- The last piece that mortar passes before it is laid as a bead 25 mm wide and 5 mm high, at 180 mm/s.
- Screws up into a plastic nozzle sleeve. Datum: the sleeve's lower face, 38 mm across.
- Socket in the sleeve: M20 x 1.5, threaded for 18 mm, with a flat floor at 21 mm. A 12 mm passage opens in that floor.
- A flat sealing ring, 12 x 18 x 1.2 mm, lies on the floor and should be squeezed to 1 mm.
- The exit may lie 40 to 55 mm below the datum.
- It must not rub against the bead laid beside it.
- Pressure: 20 bar when blocked.
- Sandy, fast-setting mortar; unscrewed with a spanner for daily cleaning.
- Buy or make 60 a year, spares apart.

The tip is a wearing part that must shed set mortar, so it is turned from acetal rod, to which cement bonds poorly.

The bore is 12 mm throughout, flush with the passage above, so no step collects mortar. The bead needs 22.5 ml/s, which leaves at 199 mm/s, close to the 180 mm/s of travel. The body tapers from 24 to 20 mm at the exit, narrower than the 25 mm bead, and ends 47 mm below the sleeve.

The threaded spigot is 20 mm long in a 21 mm socket. The shoulder stops on the sleeve and leaves exactly 1 mm for the ring, which also keeps mortar off the thread.

When blocked, 2 MPa on the ring's 18 mm circle pushes with 510 N. The thinnest section, the 17.6 mm thread relief, has 130 mm² and carries 3.9 MPa. Two flats, 21 mm apart, take a spanner.

The part in build123d (millimetres):

```python
"""Nozzle tip, with its exit down. The datum, the sleeve's lower face, lies at z = -450."""

from build123d import *

NOZZLE_TIP = -497
SLEEVE_BOTTOM = -450


def spin(angle):
    return Rot(0, 0, angle)


def both(half, middle=0):
    return middle - half, middle + half


def half_section(profile):
    """Half the section of a round piece, from corners (diameter, z); a third number is a chamfer or, if negative, a radius."""
    with BuildSketch() as flat:
        points = [(p[0] / 2, p[1]) for p in profile]
        add(Face(Wire.make_polygon(points)))
        for (r, z), (_, _, *edge) in zip(points, profile):
            if edge:
                corner = flat.vertices().sort_by_distance((r, z, 0))[0]
                chamfer(corner, edge[0]) if edge[0] > 0 else fillet(corner, -edge[0])
    return Plane.XZ * flat.sketch.face()


def spun(profile):
    return Solid.revolve(half_section(profile), 360, Axis.Z)


def block(x0, x1, y0, y1, z0, z1):
    return Solid.make_box(x1 - x0, y1 - y0, z1 - z0, Plane((x0, y0, z0)))


CUT = Mode.SUBTRACT
TIP_THREAD = 20
TIP_BORE = 12
SPIGOT_THREAD = 15
SPIGOT_L = 20


def spigot(size, z, out):
    """From the shoulder at z to the end."""
    return [(size, z), (size, z + out * (SPIGOT_THREAD - 1)), (size - 2, z + out * SPIGOT_THREAD), (size - 2, z + out * SPIGOT_L)]


TIP = [(TIP_BORE, NOZZLE_TIP), (20, NOZZLE_TIP), (24, NOZZLE_TIP + 15), (24, SLEEVE_BOTTOM), *spigot(TIP_THREAD, SLEEVE_BOTTOM, 1), (TIP_BORE, SLEEVE_BOTTOM + SPIGOT_L)]
TIP_RELIEFS = [(17.6, SLEEVE_BOTTOM, SLEEVE_BOTTOM + 3)]
FLATS_W = 12
TIP_FLATS = (21, SLEEVE_BOTTOM - 12)


def spanner_flats(across, z):
    return [spin(a) * block(across / 2, across, -across, across, *both(FLATS_W / 2, z)) for a in (0, 180)]


def grooves(rows):
    return [spun([(d, z0), (d + 20, z0), (d + 20, z1), (d, z1)]) for d, z0, z1 in rows]


def turned(profile, *cuts):
    with BuildPart() as piece:
        revolve(half_section(profile))
        for cut in cuts:
            add(cut, mode=CUT)
    return piece.part


result = turned(TIP, grooves(TIP_RELIEFS), spanner_flats(*TIP_FLATS))
```
